This bracket carries the right end of a robot's front bumper and a ground sensor. The datum is the floor point on the centre line, under the chassis's front face: x forward, y to the left, z up.

The chassis's side wall runs on to x 24.6, its inner face at y -130.6. It has two 6.6 mm holes at x 13.6, z 176 and 194, reached only from outside. The bumper bar's back is at x 72.6, with M6 threads at y -100, z 151 and 177. The sensor, 18 mm deep, sits outboard of the plane y -130.6, centred at x 43.6, z 114. Its two M4 screws are 14 mm either side of that centre, on a line leaning 25 degrees forward from vertical.

An obstacle may push the bar's screws back with 500 N. The bumper comes off to change the battery. It works outdoors; make 50 a year.

A push on the bumper should reach the chassis without hanging on screws. So the side leg lies against the wall's inner face and butts on the chassis's front face, which takes the thrust edgewise. The front leg turns inward behind the bar.

It is one laser-cut blank of 6.35 mm 5052, bent once at 9.5 mm inner radius and powder coated. The legs are 44 mm high. The 500 N acts 27 mm inboard of the side leg's middle: 13,700 / (44 x 6.35² / 6) = 46 MPa.

An ear rises to z 203 for the upper wall screw, and a lug drops to z 94 for the sensor. The wall's screws come from outside, so the bracket itself is tapped M6 there, and M4 for the sensor. The bar has its own threads, so the front leg gets plain 6.6 mm holes.

The model, in CadQuery:

```python
"""Right bumper bracket. Here x counts from the robot's middle, 213.42 behind the brief's datum; y and z are the brief's."""

import math
import cadquery as cq

SHEET = 3.42
BED_T = 6.35
BUMPER_R = 9.5
TUB_X = 238
TUB_Y = 134
END_X = 210
TUB_IN = TUB_Y - SHEET
BUMPER_X = 286
BRACKET_Z = 164
BRACKET_H = 44
BRACKET_END = 84
BRACKET_EAR, BRACKET_LUG = (TUB_X, 255, 203), (243, 269, 94)  # the ear's corner, foot and top; the sensor lug's rear, front and lower edge
BRACKET_SCREWS, BAR_SCREWS = [(227, 176), (227, 194)], [(-100, BRACKET_Z - 13), (-100, BRACKET_Z + 13)]  # x, z and y, z; the side screws come out between tyre and skirt
DROP_SENSOR_X, DROP_SENSOR_Z, DROP_SENSOR_DIP = 257, 114, 25  # they look ahead under the bumper, at the ground 360 before the front axle
DROP_SENSOR_L = 16
UNIT_EAR = 12
CLEAR = {3: 3.4, 4: 4.5, 5: 5.5, 6: 6.6, 8: 9}


def feet():
    """The places of a unit's two screws, under its feet."""
    reach, dip = (DROP_SENSOR_L + UNIT_EAR) / 2, math.radians(DROP_SENSOR_DIP)
    return [(DROP_SENSOR_X + s * reach * math.sin(dip), DROP_SENSOR_Z + s * reach * math.cos(dip)) for s in (1, -1)]


BRACKET_TAPS = {6: BRACKET_SCREWS, 4: feet()}


def bracket_tabs():
    """The ear for the side screws and the lug for the drop sensor, as side views (x, z)."""
    (corner, foot, top), (rear, front, low) = BRACKET_EAR, BRACKET_LUG
    start, above, below = END_X + SHEET, BRACKET_Z + BRACKET_H / 2, BRACKET_Z - BRACKET_H / 2
    return [[(start, above), (foot, above), (corner, top), (start, top)], [(rear, below), (rear, low), (front - 10, low), (front, low + 20), (front, below)]]


def make_right_bumper_bracket():
    """It butts on the tub's corner and leads a blow edgewise into the side wall."""
    start, outer_r = END_X + SHEET, BUMPER_R + BED_T
    part = (
        cq.Workplane("XY", origin=(0, 0, BRACKET_Z))
        .moveTo(start, -TUB_IN)
        .lineTo(BUMPER_X - outer_r, -TUB_IN)
        .tangentArcPoint((BUMPER_X, -TUB_IN + outer_r), relative=False)
        .lineTo(BUMPER_X, -BRACKET_END)
        .lineTo(BUMPER_X - BED_T, -BRACKET_END)
        .lineTo(BUMPER_X - BED_T, -TUB_IN + outer_r)
        .tangentArcPoint((BUMPER_X - outer_r, -TUB_IN + BED_T), relative=False)
        .lineTo(start, -TUB_IN + BED_T)
        .close()
        .extrude(BRACKET_H / 2, both=True)
    )
    side = cq.Plane.named("XZ", origin=(0, -TUB_IN, 0))
    for tab in bracket_tabs():
        part = part.union(cq.Workplane(side).polyline(tab).close().extrude(-BED_T))
    part = part.cut(cq.Workplane("YZ", origin=(BUMPER_X, 0, 0)).pushPoints(BAR_SCREWS).circle(CLEAR[6] / 2).extrude(-BED_T))
    for d, places in BRACKET_TAPS.items():
        part = part.cut(cq.Workplane(side).pushPoints(places).circle(d / 2).extrude(-BED_T))
    return part


result = make_right_bumper_bracket()
```
